- First gear on the motor that rolls a robot's forearm.
- Datum: the motor's mounting face; distances run outward along its shaft.
- Motor shaft: 14 mm across, 30 mm long, with a 5 mm wide key whose top is 9 mm from the axis.
- Wheel: module 1, 68 teeth, 20° pressure angle, axis 54 mm away, teeth from 19 to 31 mm.
- Motor and pinion go in together through the housing's 50 mm bore, so everything on the shaft must pass it.
- Motor torque 1.27 N m, three times that for a second; up to 5,100 rpm, with constant reversals, in grease.
- It must not creep along the shaft, and must come off again when a motor is exchanged.
- We need 400 a year.

A centre distance of 54 mm with 68 teeth at module 1 leaves 40 teeth here. The tip circle is 42 mm, so motor and pinion pass the 50 mm bore as one unit.

Tooth load is low. Peak torque gives 3.8 N m / 20 mm = 190 N, which over the 11 mm of mesh is about 45 MPa at the root. Wear under reversals decides instead, so the pinion is hobbed from 42CrMo4 and its teeth are hardened. The 14 mm bore is ground afterwards to run true.

The toothed part is 12 mm wide and ends flush with the shaft. Behind it a 30 mm hub, 10 mm long, takes an M4 set screw clear of the teeth. The broached keyway carries the torque; the screw presses on the key and only holds the pinion endwise, so it pulls off without damage to the shaft.

The part in FreeCAD (millimetres):

```python
"""Roll pinion. Z runs outward along the motor's shaft from the hub's end, which stands 8 mm from the motor's mounting face."""

import math
import FreeCAD as App
import Part
from FreeCAD import Vector

FEATHER = {8: (3, 5.2), 14: (5, 9), 24: (8, 15)}  # DIN 6885, by shaft: the key's width, and its top from the axis
KEY_PLAY = 0.2  # over a key's top


def polar(radius, angle):
    return radius * math.cos(math.radians(angle)), radius * math.sin(math.radians(angle))


def polygon(points):
    return Part.Face(Part.makePolygon(points + points[:1]))


def turned(points):
    """Revolves an outline of (diameter, height) about Z."""
    outline = polygon([Vector(d / 2, 0, z) for d, z in points])
    return outline.revolve(Vector(0, 0, 0), Vector(0, 0, 1), 360)


def keyway(shaft, z0, z1):
    """A hub's keyway, toward +X."""
    width, top = FEATHER[shaft]
    return Part.makeBox(top + KEY_PLAY, width, z1 - z0, Vector(0, -width / 2, z0))


ROLL_MOTOR_SHAFT = 14  # AC servo motor 200 V 400 W, 60 frame, to 6000 rpm


def sleeve(outside, inside):
    """The outline of a turned piece from its outer and inner steps, each (diameter, from, to), with lead-ins on all proud edges."""
    return edged(outside, 1) + edged(inside, -1)[::-1]


def edged(steps, side, lead_in=0.4):
    points = []
    for k, (d, z0, z1) in enumerate(steps):
        proud_start = k == 0 or side * (d - steps[k - 1][0]) > 4 * lead_in
        proud_end = k == len(steps) - 1 or side * (d - steps[k + 1][0]) > 4 * lead_in
        c = min(lead_in, (z1 - z0) / 4)
        points += [(d - 2 * side * c, z0), (d, z0 + c)] if proud_start else [(d, z0)]
        points += [(d, z1 - c), (d - 2 * side * c, z1)] if proud_end else [(d, z1)]
    return points


MODULE = 1
PINION_TEETH = 40
BACKLASH = 0.06
PINION = [(30, 0, 10), (MODULE * (PINION_TEETH + 2), 10, 22)], [(ROLL_MOTOR_SHAFT, 0, 22)]
PINION_THREAD = Part.makeCylinder(4 / 2, 9, Vector(15, 0, 5), Vector(-1, 0, 0))  # for the set screw that presses on the key


def gear_outline(teeth):
    """Involute teeth of 20 degrees, the first on +X."""
    pitch = MODULE * teeth / 2
    base = pitch * math.cos(math.radians(20))

    def unwound(r):
        angle = math.acos(min(base / r, 1))
        return math.tan(angle) - angle

    half = (math.pi * MODULE / 2 - BACKLASH) / (2 * pitch) + unwound(pitch)
    flank = [(r, math.degrees(half - unwound(r))) for r in (pitch + MODULE * h for h in (-1.25, -0.6, 0.2, 1.05))]
    tooth = [(r, -a) for r, a in flank] + flank[::-1]
    return polygon([Vector(*polar(r, a + 360 * k / teeth), 0) for k in range(teeth) for r, a in tooth])


# The blank's seam lies in a gap between teeth, so that it splits no tooth
blank = turned(sleeve(*PINION)).rotated(Vector(0, 0, 0), Vector(0, 0, 1), 180 / PINION_TEETH)
teeth = gear_outline(PINION_TEETH).translated(Vector(0, 0, -1)).extrude(Vector(0, 0, 31))

pinion = blank.common(teeth)
pinion = pinion.cut(keyway(ROLL_MOTOR_SHAFT, 0, PINION[1][0][2]))
pinion = pinion.cut(PINION_THREAD)

result = pinion
Part.show(result)
```
